In a drumming toy, a turning wheel pushes down the tail of an arm's rod and lets it slip, so that the arm falls and strikes. Datum: the wheel's axis at the middle of the figure, z outward.
- At 40 rpm the arm must strike 160 times a minute.
- The tail runs in a track 4.6 mm wide, centred at z = 7. It turns about a line 34.2 mm from the wheel's axis and is 19.5 mm long.
- A steel hexagon, 4 mm across flats, drives the wheel. It enters at z = 0 and must be stopped at z = 10.5. The child pulls it out to change the rhythm.
- The outer end runs in a plastic plate from z = 10.3 to 12.5, with a 7.4 mm bore.
- A second wheel meets it face to face at z = 0.
- Torque is at most 25 mN m. The wheel runs dry.
- 50,000 a year.

160 strikes at 40 rpm means four pegs. They reach 20 mm, which overlaps the 19.5 mm tail by 5.3 mm on the 34.2 mm spacing. Held at the tip, a peg sees 25 / 20 = 1.25 N. On a 3.5 mm round peg that bends the root by only about 5 MPa.

Acetal suits a part that rubs dry on a tail and in a plate. The mould parts through the pegs' axes, so round pegs need no side cores.

The 7 mm journal has 0.4 mm of play in the plate, and the 8.5 mm hub stops 0.3 mm short of it. The hexagon socket is 4.1 mm at its floor, widens toward the mouth and begins with a cone, so a child finds it easily. Its blind floor at 10.5 mm stops the steel. The outer end is cored to keep the wall even. The gate sits on a step 0.5 mm back from the inner face, where its scar cannot hold the two wheels apart.

CAD program (FreeCAD, mm):

```python
"""Left peg wheel. Its journal runs in the torso's cheek, and its blind socket shuts the spindle in."""

import FreeCAD as App
import Part
from FreeCAD import Vector
from math import cos, pi, radians, sin, tan

DRAFT = 1.0
RIB_DRAFT = 0.6
TRACK_Y = 7
PEG_REACH, ROLLER_PEG, ROLLER_PEGS, ROLLER_HUB, ROLLER_JOURNAL, ROLLER_HALF, ROLLER_END = 20, 3.5, 4, 8.5, 7, 10, 14.5
HEX = 4
HEX_PLAY = 0.1
GATE_STEP = 0.5
WHEEL_SOCKET = 10.5


def lean(height, draft=DRAFT):
    return abs(height) * tan(radians(draft))


def polar(radius, angle):
    return radius * cos(radians(angle)), radius * sin(radians(angle))


def turned(steps):
    """A round boss through (height, diameter) steps."""
    points = [(0, steps[0][0]), *((d / 2, z) for z, d in steps), (0, steps[-1][0]), (0, steps[0][0])]
    profile = Part.Face(Part.makePolygon([Vector(x, 0, z) for x, z in points]))
    return profile.revolve(Vector(0, 0, 0), Vector(0, 0, 1), 360)


def post(d, z, draft=RIB_DRAFT):
    """A round boss or hole of diameter d at z[0], narrowing by the draft on the way to z[1]."""
    height = z[1] - z[0]
    return Part.makeCone(d / 2, d / 2 - lean(height, draft), abs(height), Vector(0, 0, z[0]), Vector(0, 0, height))


def hexagon(flats, z):
    points = [Vector(*polar(flats / 2 / cos(pi / 6), 60 * k), z) for k in range(6)]
    return Part.makePolygon(points + points[:1])


def peg_wheel(outer_end):
    """Half of the rhythm roller, along z from the roller's middle; outer_end: the hub's steps beyond the pegs."""
    hub = turned([(0, ROLLER_HUB - 2.4), (GATE_STEP, ROLLER_HUB - 2.4), (GATE_STEP, ROLLER_HUB - 0.2), (TRACK_Y, ROLLER_HUB), *outer_end])
    r = ROLLER_PEG / 2
    neck = PEG_REACH - r
    tip, shoulder = Vector(PEG_REACH, 0, TRACK_Y), Vector(neck, r, TRACK_Y)
    sides = Part.makePolygon([tip, Vector(3, 0, TRACK_Y), Vector(3, r, TRACK_Y), shoulder])
    end = Part.Arc(shoulder, Vector(neck + r * cos(pi / 4), r * sin(pi / 4), TRACK_Y), tip).toShape()
    profile = Part.Face(Part.Wire(sides.Edges + [end]))
    peg = profile.revolve(Vector(0, 0, TRACK_Y), Vector(1, 0, 0), 360)
    pegs = [peg.rotated(Vector(0, 0, 0), Vector(0, 0, 1), 360 / ROLLER_PEGS * k) for k in range(ROLLER_PEGS)]
    return hub.fuse(pegs).removeSplitter()


def hex_socket(mouth, floor):
    """A slip fit on the spindle, with a cone to lead it in."""
    flats = HEX + HEX_PLAY
    socket = Part.makeLoft([hexagon(flats + 2 * lean(mouth - floor, RIB_DRAFT), mouth), hexagon(flats, floor)], True, True)
    lead_in = post(HEX + 1.1, (mouth, mouth + (1 if floor > mouth else -1)), 30)
    return [socket, lead_in]


wheel = peg_wheel([(ROLLER_HALF, ROLLER_HUB - 0.1), (ROLLER_HALF, ROLLER_JOURNAL), (ROLLER_END - 0.4, ROLLER_JOURNAL - 0.1), (ROLLER_END, ROLLER_JOURNAL - 0.6)])
for hole in hex_socket(0, WHEEL_SOCKET):
    wheel = wheel.cut(hole)
wheel = wheel.cut(post(HEX + 0.8, (ROLLER_END, WHEEL_SOCKET + 1), DRAFT))

result = wheel
Part.show(result)
```
